The magnets of our outrunner motor need a part behind them that closes the magnetic circuit and takes their pull at speed.

It sits in an aluminium bell with a 27.2 mm bore and stops against a shoulder there; call that shoulder zero and measure down. Fourteen magnets, 1.38 mm thick with their backs on a 25.16 mm circle, stand from 0.6 to 7.8 mm. A plastic spacer ring closes the row below, down to 8.8 mm. Each magnet weighs 0.33 g. All joints are bonded, and the magnets must find their height without a gauge.

The motor runs at 30,000 rpm in dry, dusty air, but may be stored in damp rooms. The stator stands 0.2 mm inside the magnets. Yearly need: 12,000.

Only a magnetic metal closes the circuit, and low-carbon steel carries much flux for its mass. So the ring is S235, turned from tube and nickel plated against rust.

Outside it is 27.16 mm, leaving 0.02 mm a side for the bond in the bell. The 25.2 mm bore gives the magnets the same. The wall between is 0.98 mm. With about 0.9 T at the magnets, half a magnet's 4.4 mm width feeds each side of the wall: 0.9 x 2.2 / 0.98 = 2 T, about where this steel saturates, so a thinner wall would leak.

The magnets pull outward with 540 N in all. That is 10 MPa of hoop stress, and the ring's own mass adds 13 MPa.

A lip, 0.6 mm high and bored 24 mm, sets the magnets' height. It covers less than half their thickness and stays well outside the stator. Small chamfers lead the parts in.

CAD program (FreeCAD, mm):

```python
"""Rotor ring. Carries the flux between the magnets, which seat on its lip.

z points up and the bell's shoulder is at z = 13.9, so a depth below the shoulder is 13.9 - z.
"""

import FreeCAD as App
import Part
from FreeCAD import Vector

Z_RING_TOP = 13.9
RING_D = 27.16
RING_BORE = 25.2
RING_LIP_BORE = 24
Z_RING = 5.1
Z_MAGNET_TOP = 13.3
LEAD_IN = 0.3


def section(points):
    """Half a section, (radius, height) at each corner, ready to revolve about z."""
    corners = [Vector(x, 0, z) for x, z in points]
    return Part.Face(Part.makePolygon(corners + corners[:1]))


r, bore, lip = RING_D / 2, RING_BORE / 2, RING_LIP_BORE / 2
ring = section([
    (bore + 0.2, Z_RING),
    (r, Z_RING),
    (r, Z_RING_TOP - LEAD_IN),
    (r - LEAD_IN, Z_RING_TOP),
    (lip, Z_RING_TOP),
    (lip, Z_MAGNET_TOP),
    (bore, Z_MAGNET_TOP),
    (bore, Z_RING + 0.2),
]).revolve(Vector(0, 0, 0), Vector(0, 0, 1), 360)

result = ring
Part.show(result)
```
